Fourteen lamps on a circuit board have to be seen at the front of a power unit. Design what brings their light there, quick to fit, for 3,000 units a year.

Datum: front face of a 1 mm steel plate; x from its centre, z from its lower edge. The board's face is 6 mm behind the datum, with chip LEDs less than 1 mm high. The plate has 3.2 mm holes in line with them: x 31.8, 39.8 and 47.8, each at z 12.6, 16.9, 21.2 and 25.5, and x 23.8 at the lower two heights. Two steel posts, 4.2 mm in diameter, run from plate to board at (15, 19) and (57, 19); the board is screwed to them and must clamp on steel alone. A film covers the front, so nothing may stand proud. A fan ends at x 4, and the floor is at z 1. Air around it reaches 50 °C.

Fourteen loose pipes would mean 42,000 insertions a year, so I join them all on one web and injection mould the piece in clear polycarbonate. The web is 1.2 mm thick and lies against the plate's back.

Each pipe is 2.6 mm in diameter and ends flush with the plate's face. Its other end stops 1.2 mm short of the board, which leaves room for the LED.

Two sleeves on the web slip over the posts and locate the piece. They have at least 0.2 mm of play around the post, less than the 0.3 mm around each pipe, so the sleeves touch first and the pipes don't rub in their holes. They end 0.2 mm before the board, which therefore clamps on steel.

The mould opens straight, front to back. Behind the web the pipes taper by 0.1 mm in radius over 2.6 mm, and the sleeves taper inside and out. Small fillets ease the pipes' roots.

CAD program (CadQuery, mm):

```python
"""Light pipes. Fourteen pipes on a web behind the plate; two sleeves stop short of the indicator board, so that its screws clamp on steel.

Here y is the brief's z, the height above the plate's lower edge; z is 0 at the plate's front face and points forward, out of the unit."""

import math
import cadquery as cq

T = 1
LAMP_Z = [12.6 + 4.3 * row for row in range(4)]
STATE_X, LINK_X, POE_X, BUDGET_X = 23.8, 31.8, 39.8, 47.8
LAMPS = [(STATE_X, LAMP_Z[0], 1.6, None, "green"), (STATE_X, LAMP_Z[1], 2, None, "green"),
         *[(x, z, 1.8, 1.8, "green") for x in (LINK_X, POE_X) for z in LAMP_Z],
         *[(BUDGET_X, z, 0.9 + 0.2 * row, 2.5, colour) for row, (z, colour) in enumerate(zip(LAMP_Z, ("green", "green", "amber", "red")))]]
PIPE_D = 2.6
PIPE_L = 4.8
PIPE_WEB = 1.2
PIPE_PLAY = 0.2
STANDOFF_D = 4.2
STANDOFF_H = 6
INDICATOR_AT = (45, 19)
INDICATOR_HOLES = [(-30, 0), (12, 0)]
INDICATOR_POSTS = [(INDICATOR_AT[0] + x, INDICATOR_AT[1] + z) for x, z in INDICATOR_HOLES]


def cones(points, z, top, bottom, height):
    """Cones that hang down from the height z, one at each point."""
    cone = cq.Solid.makeCone(top, bottom, height, cq.Vector(0, 0, 0), cq.Vector(0, 0, -1))
    return (
        cq.Workplane("XY", origin=(0, 0, z))
        .pushPoints(points)
        .eachpoint(lambda loc: cone.moved(loc), True)
    )


lamps = [lamp[:2] for lamp in LAMPS]
bore, sleeve = STANDOFF_D / 2 + PIPE_PLAY, STANDOFF_H - T - PIPE_PLAY

web = (
    cq.Workplane("XY", origin=((STATE_X + BUDGET_X) / 2, INDICATOR_AT[1], -T))
    .rect(BUDGET_X - STATE_X + 6, LAMP_Z[-1] - LAMP_Z[0] + 6)
    .extrude(-PIPE_WEB)
    .edges("|Z")
    .fillet(2)
)
strap = (
    cq.Workplane("XY", origin=((INDICATOR_POSTS[0][0] + INDICATOR_POSTS[1][0]) / 2, INDICATOR_AT[1], -T))
    .slot2D(math.dist(*INDICATOR_POSTS) + STANDOFF_D + 4.5, STANDOFF_D + 4.5)
    .extrude(-PIPE_WEB)
)
tips = cq.Workplane("XY", origin=(0, 0, -T)).pushPoints(lamps).circle(PIPE_D / 2).extrude(T)

pipes = (
    web.union(strap)
    .union(tips)
    .union(cones(lamps, -T - PIPE_WEB, PIPE_D / 2, PIPE_D / 2 - 0.1, PIPE_L - T - PIPE_WEB))
    .union(cones(INDICATOR_POSTS, -T, bore + 1.3, bore + 1.2, sleeve))
)

underside = pipes.faces("|Z").filter(lambda f: abs(f.Center().z + T + PIPE_WEB) < 0.1).val()
roots = [edge for wire in underside.innerWires() for edge in wire.Edges()]
pipes = pipes.newObject(roots).fillet(PIPE_WEB / 4)

result = pipes.cut(cones(INDICATOR_POSTS, -T, bore + 0.1, bore, sleeve))
```
